Requirements for a bearing at the mouth of a sealed gearmotor neck, on an underwater robot. It keeps the pinion's side load off the shaft seals behind it.

All sizes are in mm from the neck's end face, on the shaft's axis:
- Shaft: 8 mm, stainless steel, 106 rpm.
- Neck: bore 16 mm, outside 22.5 mm; the seals begin 3.5 behind the face.
- Two opposite keyways in the bore, 2.6 wide, out to radius 9 and 2.9 deep.
- The pinion's hub, 14 mm across, turns 1.7 in front of the face.
- Side load: 120 N peak, about 55 N in steady running.
- Wet with pool water, and never greased in service.
- 40,000 a year.

With only 3.5 mm in front of the seals there is little room for a ball bearing, and water would reach it. Acetal runs wet on stainless steel without grease.

The bush enters the neck by 3.2 mm and has a flange 1.2 mm thick and 21 mm across. The pinion's hub stands 0.5 mm in front of the flange and so keeps the bush in. The body is 0.08 mm over the bore for a press fit, and two keys stop it from turning if the fit relaxes.

The bore is 8.2 mm, with 3.5 mm of straight length between its lead-ins. The peak pressure is 120 / (8 × 3.5) = 4.3 MPa, and 2 MPa in steady running. At 0.04 m/s that is modest, but sand may set its life, which must be tested.

The model, in FreeCAD:

```python
"""Shaft bush. Takes the pinion's side load off the gearhead and the seals; from under its flange, which the pinion's hub shuts in."""

import FreeCAD as App
import Part
from FreeCAD import Vector

PRESS = 0.08  # interference of what is pressed into a moulding
DOWN = Vector(0, 0, -1)


def bush_keys(d, play=0.0):
    """The two keys that keep a pressed bush from turning, down from its seat's mouth; with play, their keyways."""
    x, y, z = d / 2 + 0.9 + play, 1.2 + play, 2.8 + play
    bar = Part.makeBox(2 * x, 2 * y, z, Vector(-x, -y, -z))
    return bar.cut(Part.makeCylinder((d - 1) / 2, 3, Vector(0, 0, 0), DOWN))


def turned(profile):
    """A body of revolution about z from points (radius, height)."""
    points = [Vector(u, 0, v) for u, v in profile]
    face = Part.Face(Part.makePolygon(points + points[:1]))
    return face.revolve(Vector(0, 0, 0), Vector(0, 0, 1), 360)


SHAFT_D = 8
SEAL = (8, 16, 7)
SHAFT_BUSH = (3.2, 1.2)  # in the neck, and its flange

bore, r, (length, flange) = SHAFT_D / 2 + 0.1, (SEAL[1] + PRESS) / 2, SHAFT_BUSH
bush = turned([(bore + 0.4, flange), (10.5, flange), (10.5, 0), (r, 0), (r, 0.6 - length), (r - 0.4, -length), (bore + 0.5, -length), (bore, 0.5 - length), (bore, flange - 0.4)])
bush = bush.fuse(bush_keys(SEAL[1])).removeSplitter()

result = bush
Part.show(result)
```
